One fitter takes this cover off a transporter's wheel arch whenever a tyre is due, so it may weigh 12 kg at most. It has to lie flush in the side plate, which is 7.94 mm thick, in a cut-out 960 mm wide whose top is 572 mm above the floor and has 8 mm corner radii. Directly behind the side plate is a steel frame round an opening 900 mm wide and 542 mm high, with M6 threads at 420 mm to each side of the middle, 556 mm up, and at 464 mm, 248 mm up. A bumper rail crosses in front with its top edge at 218 mm; at four of the six arches it has a 150 mm break in the middle. The cover keeps out splashes and hands but needn't seal; 72 are made a year.

To lie flush on a frame directly behind the side plate, with no gasket, the cover must be as thick as that plate: 7.94 mm. At that thickness the material follows from the weight. The cover is 956 x 350 mm, which is 7.1 kg in aluminium 5052 and 21 kg in steel.

The size leaves a 2 mm seam at the sides and top. The lower edge is at 220 mm, just above the bumper rail, which hides the gap below it except at the rail's break. Corners of 6 mm radius follow the cut-out's 8 mm.

Four countersunk M6 screws keep the outside smooth. Their holes are 6.6 mm, opened to 13.4 mm at 90°, so the heads lie level with the face and over half the thickness remains under them.

It is laser-cut, countersunk and powder coated. A flat sheet this thick needs no stiffening bends.

The model, in CadQuery:

```python
"""Well cover. The origin is its middle, 395 mm above the floor; y points up, and the back lies on z = 0."""

import cadquery as cq

skin_t = 7.94
opening_z = (248, 542)
cover_lap = 28
opening_h = opening_z[1] - opening_z[0]
cover_r = 6
well_opening = 900
sunk_head = 13.44  # ISO 10642 M6
well_screws = [(s * u, v) for u, v in ((well_opening / 2 - 30, (opening_h + cover_lap) / 2), ((well_opening + cover_lap) / 2, -opening_h / 2)) for s in (-1, 1)]

clear = {3: 3.4, 4: 4.5, 5: 5.5, 6: 6.6, 8: 9, 10: 11, 12: 13.5, 16: 17.5, 20: 22}

result = (
    cq.Workplane("XY")
    .box(well_opening + 2 * cover_lap, opening_h + 2 * cover_lap, skin_t, centered=(True, True, False))
    .edges("|Z")
    .fillet(cover_r)
    .faces(">Z")
    .workplane(origin=(0, 0, skin_t))
    .pushPoints(well_screws)
    .cskHole(clear[6], sunk_head, 90)
)
```
